On our plant-imaging gantry a cable carrier stands upright on the moving carriage, bends over at the top and comes down on a rising mast. Its standing side needs something to be fixed to and to lean on.

Heights are from the carriage's top plate, which is 8 mm thick and can be reached from below. The carrier is 56 mm wide and 24 thick. Its end clip, 60 wide, starts 76 mm up and has two M4 threads, 48 mm apart, at 91 mm. The clip's back and the carrier's back lie in one vertical plane.

The carrier reaches about 1,280 mm above the plate. Allow 10 N at its top, in any horizontal direction, when the carriage stops hard. Greenhouse air; 40 a year.

An upright plate behind the carrier does both jobs. It is 300 mm high, so above the clip's start the carrier has some 220 mm to lean on. It is 60 mm wide, like the clip.

The thickness comes from the fixing. Screws come up through the top plate into the lower edge, and an M6 thread in a 12 mm edge keeps 3 mm of metal on each side. Three of them, 20 mm apart, hold it without a welded foot or an angle.

The load is then no problem: 10 N × 1,280 mm = 12.8 N m over a section of 60 × 12² / 6 = 1,440 mm³ is 9 MPa. At the lower edge the screws hold it at 6 mm from the plate's face, which makes 2.1 kN, or 0.7 kN on each M6.

Two 4.5 mm holes at 91 mm take the clip's screws from behind. The plate is laser cut from 6061-T6, and the holes are drilled and tapped in a jig. It is anodised against the damp.

CAD program (CadQuery, mm):

```python
"""Chain rest."""

import cadquery as cq

SIDES = (-1, 1)
PITCH = {3: 0.5, 4: 0.7, 5: 0.8, 6: 1, 8: 1.25, 16: 2}
TAP_DRILL = {3: 2.5, 4: 3.3, 5: 4.2, 6: 5, 8: 6.8, 16: 14}
CLEAR = {3: 3.4, 4: 4.5, 5: 5.5, 6: 6.6, 8: 9}
CHAIN_W = 56
CHAIN_END = 30
CHAIN_SCREWS = 48
BEAM = cq.Vector(0, -185, 1161)
SLIDER_Z = (-71, 135)
TOP_T = 8
LIFT_CHAIN_Z = (1380, 2478)
REST_H, REST_T, REST_SCREWS = 300, 12, (-20, 0, 20)


def tap(body, size, depth, mouths, face):
    """A blind thread, drilled three pitches deeper. A through thread is a plain hole of its major diameter."""
    return (
        body.copyWorkplane(face)
        .pushPoints(mouths)
        .circle(size / 2)
        .cutBlind(depth)
        .copyWorkplane(face)
        .pushPoints(mouths)
        .circle(TAP_DRILL[size] / 2)
        .cutBlind(depth + 3 * PITCH[size])
    )


REST_CHAIN_Z = LIFT_CHAIN_Z[0] + CHAIN_END / 2 - BEAM.z - SLIDER_Z[1] - TOP_T


def make_chain_rest():
    """The standing run of the lift chain leans on it."""
    rest = (
        cq.Workplane("XY")
        .box(CHAIN_W + 4, REST_T, REST_H, centered=(True, True, False))
        .edges("|Y")
        .fillet(2)
    )
    rest = tap(rest, 6, 14, [(x, 0) for x in REST_SCREWS], cq.Workplane("XY"))
    return (
        rest.copyWorkplane(cq.Workplane("XZ", origin=(0, REST_T / 2, 0)))
        .pushPoints([(side * CHAIN_SCREWS / 2, REST_CHAIN_Z) for side in SIDES])
        .circle(CLEAR[4] / 2)
        .cutBlind(REST_T)
    )


result = make_chain_rest()
```
